We need the part that feels obstacles round the nose of a 15 kg robotic mower running at 0.57 m/s. Datum: ground under the drive axle, nose toward −x, mm.

It rides on the chassis at z 100, round 9 mm posts at (−364, 0), (−324, ±123) and (−214, ±205), under 20 mm washers at z 103.3. It must move back 7 and also yield when only one flank is hit. Two springs push it forward with 6.4 N each at y ±92, z 96, front ends at x −361. A microswitch lever on each side, at (−192, ±193), z 88 to 94, is to be held down at rest. Two 8 mm charging pins with M5 studs sit at y ±52, z 91, shoulders at x −400.

The cover above has a nose radius of 256 about x −148 and starts at z 104; the bumper must touch first. Rain and grit all season. 10,000 a year.

A knock must bend this part without cracking it, and it has to slide on the chassis without grease, so I choose PP, injection moulded in one piece.

The band has a radius of 265 mm, 9 proud of the cover, and is 38 high with a 3 mm wall. A flat shelf joins it to five tabs with slots for the posts. The slots allow 7 mm of travel. Their side play grows from 0.15 mm at the nose to 1.2 and then 3 at the rear, so the band swings about the nose post by about 1° and either flank can give way alone.

Fingers under the shelf meet the springs and hold the levers down. The charging pins pass through the band and seat in a 4 mm pad behind it, tied to the band by two webs, so a knock on the pins moves the bumper too. A 3 mm lip at the shelf's inner edge turns rain outward.

The part in CadQuery (millimetres):

```python
"""Bumper."""

import math
import cadquery as cq

WALL = 3
RIB_DRAFT = 0.6
SIDES = (-1, 1)  # left, right
NOSE_X = -148
BUMPER_R, BUMPER_Z, BUMPER_TOP, BUMPER_END, SHELF_R, BUMPER_TRAVEL = 265, 65, 103, -193, 236, 7
SHELF_LIP = 3  # turns the rain off the shell outward
SLIDER_D = 9
PIVOT, FRONT_SLIDER, REAR_SLIDER = (-364, 0, 0.15), (-324, 123, 1.2), (-214, 205, 3)  # x, y and side play; at rest the band lies against the rear pair
SLIDERS = (PIVOT, FRONT_SLIDER, REAR_SLIDER)
SPRING_Y = 92
SPRING_Z = 96
SPRING_X = -361
SPRING_FITTED = 24
SWITCH_AT = (-200, 186, 88)
LEVER_PRESSED = 7.75
LEVER_TIP = 7.4
FINGER_X, FINGER_Y = SWITCH_AT[0] + LEVER_PRESSED, SWITCH_AT[1] + LEVER_TIP
PIN_Y = 52
PIN_Z = 91
PIN_D = 8
PIN_SEAT = -400
PIN_PAD = 4
PIN_STUD = 5


def tan(degrees):
    return math.tan(math.radians(degrees))


def both(places):
    """The places, and their mirror images across the middle plane."""
    return [(x, s * y, *rest) for x, y, *rest in places for s in (SIDES if y else (1,))]


def rib(a, b, root, tip, t=2, draft=RIB_DRAFT):
    """A straight rib from a to b, t thick at its tip."""
    a, b, grow = cq.Vector(*a), cq.Vector(*b), 2 * abs(tip - root) * tan(draft)
    middle, length = (a + b) * 0.5, (b - a).Length
    return (
        cq.Workplane(cq.Plane(origin=(middle.x, middle.y, root), xDir=b - a, normal=(0, 0, 1)))
        .rect(length + grow, t + grow)
        .workplane(offset=tip - root)
        .rect(length, t)
        .loft(ruled=True)
    )


def rounded_plate(x, y, z, length, width, r, angle=0):
    """A plate WALL thick with rounded corners, centred on x, y and standing on z."""
    return (
        cq.Workplane("XY")
        .rect(length, width)
        .extrude(WALL)
        .edges("|Z")
        .fillet(r)
        .rotate((0, 0, 0), (0, 0, 1), angle)
        .translate((x, y, z))
    )


def bumper_pin_holes():
    start = NOSE_X - BUMPER_R - 5
    holes = cq.Workplane("YZ", origin=(start, 0, 0))
    for d, end in ((PIN_D + 0.2, PIN_SEAT), (PIN_STUD + 0.3, PIN_SEAT + PIN_PAD + 3)):
        holes = holes.pushPoints([(s * PIN_Y, PIN_Z) for s in SIDES]).circle(d / 2).extrude(end - start)
    return holes


def make_bumper():
    shelf_z, lean, post_d = BUMPER_TOP - WALL, (BUMPER_TOP - BUMPER_Z) * tan(2), SLIDER_D + 0.12
    profile = [
        (BUMPER_R - WALL, BUMPER_Z),
        (BUMPER_R, BUMPER_Z),
        (BUMPER_R - lean, BUMPER_TOP),
        (SHELF_R + 2, BUMPER_TOP),
        (SHELF_R + 1.8, BUMPER_TOP + SHELF_LIP),
        (SHELF_R + 0.2, BUMPER_TOP + SHELF_LIP),
        (SHELF_R, shelf_z),
        (BUMPER_R - lean - WALL, shelf_z),
    ]
    section = (
        cq.Sketch()
        .polygon(profile + profile[:1])
        .vertices(cq.selectors.NearestToPointSelector((BUMPER_R, BUMPER_TOP, 0)))
        .fillet(2.5)
    )
    bumper = (
        cq.Workplane("XZ")
        .placeSketch(section)
        .revolve(360, (0, 0, 0), (0, 1, 0))
        .translate((NOSE_X, 0, 0))
    )
    bumper = bumper.cut(
        cq.Workplane("XZ")
        .polyline([(BUMPER_END, 50), (200, 50), (200, 110), (BUMPER_END - 2, 110)])
        .close()
        .extrude(400, both=True)
    )

    # tabs
    for x, y, _ in both(SLIDERS):
        way = cq.Vector(x - NOSE_X, y).normalized()
        bumper = bumper.union(
            rounded_plate(
                x - BUMPER_TRAVEL / 2 + way.x * 7, y + way.y * 7, shelf_z,
                42, 32, 5, math.degrees(math.atan2(way.y, way.x)),
            )
        )
    for side in SIDES:
        bumper = bumper.union(
            cq.Workplane("XY", origin=(SPRING_X - 11, side * SPRING_Y, shelf_z))
            .box(SPRING_FITTED + 13, 15, WALL, centered=(False, True, False))
        )
        bumper = bumper.union(rounded_plate(FINGER_X + 5 - 24 / 2, side * (FINGER_Y + 6), shelf_z, 24, 24, 3))
    for x, y, play in both(SLIDERS):
        spare = 0 if abs(y) == REAR_SLIDER[1] else 0.6
        bumper = bumper.cut(
            rounded_plate(
                x - (BUMPER_TRAVEL - spare) / 2, y, shelf_z,
                post_d + BUMPER_TRAVEL + spare, post_d + 2 * play, 2,
            )
        )

    inside = cq.Workplane("XY", origin=(NOSE_X, 0, 0)).circle(BUMPER_R - 2.5).extrude(BUMPER_TOP)
    for side in SIDES:  # fingers on the springs and on the switches
        bumper = bumper.union(rib((SPRING_X - 1.55, side * SPRING_Y - 3.6), (SPRING_X - 1.55, side * SPRING_Y + 3.6), shelf_z + 1, SPRING_Z - 3.4, 3))
        bumper = bumper.union(rib((FINGER_X + 1.55, side * FINGER_Y - 4), (FINGER_X + 1.55, side * FINGER_Y + 4), shelf_z + 1, SWITCH_AT[2] + 1, 3))
        pad, y = PIN_SEAT + PIN_PAD / 2 - 0.11, side * PIN_Y  # behind each pin, tied to the band by two webs
        bumper = bumper.union(rib((pad, y - 8.5), (pad, y + 8.5), shelf_z + 1, PIN_Z - 7, PIN_PAD))
        for s in SIDES:
            web = rib((pad, y + s * 7), (pad - 14, y + s * 7), shelf_z + 1, PIN_Z - 6.5)
            bumper = bumper.union(web.intersect(inside))
    return bumper.cut(bumper_pin_holes())


result = make_bumper()
```
